This piece carries a robot's knee torque, up to 1,600 N m when held, from a gear unit to a coaxial shaft. Measured from the unit's output face (134 mm across, twelve M8 threads on a 100 mm circle, and a glued cable collar 76 mm across and 1.5 mm high), the fixed housing ends 3 mm behind, the shaft begins 15 mm ahead, and an 80 × 100 mm bearing on the shaft begins at 27 mm and needs a stop for its inner ring. The shaft end is 80 mm in diameter and has, on a 60 mm circle, six M8 threads and three 10 mm dowels standing 6 mm proud; cables pass through the middle, a wall with a 146 mm hole begins at 17 mm, and six pieces are needed a year.

Torque decides the material. Three dowels at 30 mm radius carry 1,600 / (3 × 0.03) = 17.8 kN each, and on 6 mm of depth that presses 296 MPa into the hole. This is above the yield of 6061, so the flange is 7075.

It is a disc 140 mm across that fills the 15 mm between the two faces. A lip reaches 2 mm back over the 134 mm output and centres it, 1 mm clear of the fixed housing. On the other side a collar of 80.08 mm bore centres the shaft. It ends at 27 mm, where its 86 mm rim stops the bearing's inner ring.

The six shaft screws go in first, from the gear side, with their heads sunk below a 76 mm recess that also takes the cable collar. The twelve output screws follow from the shaft side, outside the collar. A 30 mm bore passes the cables. All centring faces are turned; the dowel holes are reamed in a jig.

The model, in build123d:

```python
"""Knee flange. z runs from the robot's centre plane toward the shaft; the gear unit's output face lies at z = 221."""

import math
from types import SimpleNamespace as Sizes
from build123d import *

def spoke(radius, angle, about=(0, 0)):
    return about[0] + radius * math.cos(math.radians(angle)), about[1] + radius * math.sin(math.radians(angle))


def bolt_circle(d, count, start=0, about=(0, 0)):
    return [spoke(d / 2, start + 360 * k / count, about) for k in range(count)]


CLEAR = {3: 3.4, 4: 4.5, 5: 5.5, 6: 6.6, 8: 9, 10: 11}
SINK_D = {3: 6.5, 4: 8.2, 5: 9.8, 6: 11, 8: 14.5, 10: 17.5}
LEAD_IN = 0.5
REGISTER = 2
EASE = 0.08  # on the bores that take the gear unit's output and the shaft
LIGHT = Sizes(d=115, bore=87, rotor_bore=72, winding=6.5, cap_d=134, cap_holes=bolt_circle(125, 4, 45), brake_d=84, brake_high=22, brake_holes=bolt_circle(74, 4, 45),
              cup=102, room=10, post=30, rated=4.3, peak=12, holds=7)
BIG = Sizes(name="45", size=45, flange_d=195, flange=16, body_d=160, can_d=168, bore=52, shaft_d=62, output_d=134, output=32, input_d=70, input=-52, screw=8, collar=76, motor=LIGHT, rear=LIGHT,
            flange_holes=bolt_circle(180, 18, 10), output_holes=bolt_circle(100, 12, 15), input_holes=bolt_circle(61, 3), rated=410, peak=1145)
CABLE_WAY = 30
COLLAR_SEAT = 1.6
PLATE = 8
SHAFT_BEARING = Sizes(bore=80, d=100, wide=10)
THIGH_INNER = 238
KNEE_SEAT = 189
SHAFT_START, SHAFT_DOWELS, SHAFT_HOLES = 236, bolt_circle(60, 3), bolt_circle(60, 3, 40) + bolt_circle(60, 3, 80)
DOWEL_D = 10
SLEEVE_START = THIGH_INNER + PLATE + 2


def corner_edges(points, radii, closed):
    """Lines through points, with an arc at each one that has a radius."""
    ends, edges = [], []
    for k, (point, radius) in enumerate(zip(points, radii)):
        if not radius:
            ends.append((point, None, point))
            continue
        back, on = (points[k - 1] - point).normalized(), (points[(k + 1) % len(points)] - point).normalized()
        half = math.radians(back.get_angle(on)) / 2
        middle = point + (back + on).normalized() * (radius / math.sin(half) - radius)
        ends.append((point + back * (radius / math.tan(half)), middle, point + on * (radius / math.tan(half))))
    for k, (first, middle, last) in enumerate(ends):
        if middle is not None:
            edges.append(Edge.make_three_point_arc(first, middle, last))
        following = ends[(k + 1) % len(ends)][0]
        if (closed or k + 1 < len(ends)) and (following - last).length > 1e-6:
            edges.append(Edge.make_line(last, following))
    return edges


def outline(*corners):
    """A face through corners (x, y) or (x, y, radius)."""
    if sum(a[0] * b[1] - a[1] * b[0] for a, b in zip(corners, corners[1:] + corners[:1])) < 0:
        corners = corners[::-1]
    return Face(Wire(corner_edges([Vector(*c[:2]) for c in corners], [c[2] if len(c) > 2 else 0 for c in corners], True)))


def disc(d, at=(0, 0)):
    return Face(Wire.make_circle(d / 2, Plane(origin=(*at, 0))))


def pad(faces, z0, z1, plane=Plane.XY, mode=Mode.ADD):
    """Extrudes faces from z0 to z1 above the plane."""
    faces = faces if isinstance(faces, list) else [faces]
    extrude([face.moved(plane.offset(z0).location) for face in faces], amount=z1 - z0, dir=plane.z_dir, mode=mode)


def pocket(faces, z0, z1, plane=Plane.XY):
    pad(faces, z0, z1, plane, Mode.SUBTRACT)


def holes(points, d, z0, z1, plane=Plane.XY):
    pocket([disc(d, point) for point in points], z0, z1, plane)


def counterbored(points, size, back, mouth, deep=None):
    holes(points, CLEAR[size], back, mouth)
    holes(points, SINK_D[size], mouth, mouth + math.copysign(deep or size + 0.5, back - mouth))


def turned(*profile, lead=LEAD_IN, at=(0, 0), mode=Mode.ADD):
    """Revolves a closed profile of (diameter, z); its square outer corners get a lead-in."""
    points = [Vector(d / 2, z) for d, z in profile]
    sense, corners = sum(a.cross(b).Z for a, b in zip(points, points[1:] + points[:1])), []
    for k, point in enumerate(points):
        back, on = points[k - 1] - point, points[(k + 1) % len(points)] - point
        outer = lead and point.X and abs(back.dot(on)) < 1e-6 and on.cross(back).Z * sense > 0 and min(back.length, on.length) > 2.5 * lead
        corners += [point + back.normalized() * lead, point + on.normalized() * lead] if outer else [point]
    section = outline(*[(c.X, c.Y) for c in corners]).moved(Location((*at, 0)) * Plane.XZ.location)
    revolve(section, Axis((*at, 0), (0, 0, 1)), mode=mode)


face, d = KNEE_SEAT + BIG.output, SHAFT_BEARING.bore
with BuildPart() as flange:
    turned((CABLE_WAY, face + COLLAR_SEAT), (BIG.collar, face + COLLAR_SEAT), (BIG.collar, face), (BIG.output_d + EASE, face), (BIG.output_d + EASE, face - REGISTER), (140, face - REGISTER),
           (140, SHAFT_START), (d + 6, SHAFT_START), (d + 6, SLEEVE_START), (d + EASE, SLEEVE_START), (d + EASE, SHAFT_START), (CABLE_WAY, SHAFT_START))
    holes(BIG.output_holes, CLEAR[8], face, SHAFT_START)
    counterbored(SHAFT_HOLES, 8, SHAFT_START, face + COLLAR_SEAT)
    holes(SHAFT_DOWELS, DOWEL_D, face, SHAFT_START)

result = flange.part
```
